Each leg of a small walking robot hangs on a piece that turns with the crankshaft and lifts the leg 3.2 mm in all. Please design that piece. It must fit both ends of the shaft, and the two legs have to come out half a turn apart without any setting by hand.

Measure outward from the shaft's shoulder. Beyond it the shaft is 1.5 mm in diameter with a flat 0.25 mm deep; the flats at the two ends face opposite ways. A fixed sheet ends at 0.25 mm and has a notch 4.4 mm wide for the shaft. The leg, a 0.5 mm steel plate with a 6.6 mm hole, runs from 1.45 to 1.95 mm and must not drift inward. A retaining ring on the shaft sits at 2.05 mm.

If someone holds the foot, the crank gives 6.5 N mm. The joint is greased once. That makes 100,000 a year.

Acetal slides well on a steel plate and can be moulded complete, so one small tool gives both eccentrics with no machining.

A lift of 3.2 mm means a throw of 1.6 mm. The journal is 6.4 mm across, 0.2 mm under the leg's hole, and leaves 0.87 mm of wall on the thin side of the bore. It ends at 2.05 mm, level with the ring. With the throw square to the leg, a held foot pushes with 6.5 / 1.6 = 4.1 N, which is 4.1 / (6.4 × 0.5) = 1.3 MPa on the journal. Near the ends of the stroke the push grows until the journal's friction takes up the torque: at a coefficient of 0.1 that is 6.5 / (0.1 × 3.2) = 20 N, or 6.3 MPa, still far below the 60 MPa or so at which acetal yields.

Behind the leg, a flange of 9.6 mm, from 0.6 to 1.4 mm, keeps it from drifting inward. A 3.4 mm hub passes through the notch with 0.5 mm at each side.

The bore is D-shaped and 0.05 mm under the shaft, for a press fit. Its flat faces the throw, so the shaft's opposite flats set the legs half a turn apart.

The part in build123d (millimetres):

```python
"""Eccentric. z = 0 is the middle of the shaft, and the shaft's shoulder is at z = 4.75. From there outward: hub, a flange behind the leg, and the journal that the leg hangs on. The flat of its bore lies toward its throw."""

from build123d import *

PLATE = 0.5
STRAP_HALF = 5
LEG_Y = 6.2
THROW = 1.6
FRAME_IN = 4.1
SHAFT_END = 1.5
SHAFT_FLAT = 0.25
END_PLAY = 0.15
ACETAL_GRIP = 0.05
HUB_D = 3.4
ECCENTRIC_D = 6.4
ECCENTRIC_FLANGE = 9.6
FRAME_OUT = FRAME_IN + PLATE
FLANGE_Y, RING_Y = (STRAP_HALF + 0.35, LEG_Y - 0.05), LEG_Y + PLATE + 0.1


def outline(corners):
    """A face through corners (u, v) or (u, v, radius)."""
    with BuildSketch() as sketch:
        Polygon(*[c[:2] for c in corners], align=None)
        for c in corners:
            if len(c) > 2 and c[2]:
                fillet(sketch.vertices().sort_by_distance(c[:2])[0], c[2])
    return sketch.face()


def turned(profile, mode=Mode.ADD):
    """Revolves corners (r, z) or (r, z, radius) about z."""
    revolve(Plane.XZ * outline(profile), Axis.Z, mode=mode)


def steps(*rows):
    """The profile of a stepped pin: its first z, then (diameter, z up to which it runs) for each step."""
    corners, z = [(0, rows[0])], rows[0]
    for d, to in rows[1:]:
        corners += [(d / 2, z), (d / 2, to)][corners[-1][0] == d / 2:]
        z = to
    return corners + [(0, z)]


SHAFT_SHOULDER = FRAME_OUT + END_PLAY

bore = (SHAFT_END - ACETAL_GRIP) / 2
with BuildPart() as eccentric:
    turned(steps(SHAFT_SHOULDER, (HUB_D, FLANGE_Y[0])))
    for d, z0, z1 in ((ECCENTRIC_FLANGE, *FLANGE_Y), (ECCENTRIC_D, FLANGE_Y[1], RING_Y)):
        with BuildSketch(Plane.XY.offset(z0)):
            with Locations((THROW, 0)):
                Circle(d / 2)
        extrude(amount=z1 - z0)
    with BuildSketch():
        Circle(bore)
        split(bisect_by=Plane.YZ.offset(SHAFT_END / 2 - SHAFT_FLAT), keep=Keep.BOTTOM)
    extrude(amount=RING_Y, mode=Mode.SUBTRACT)

result = eccentric.part
```
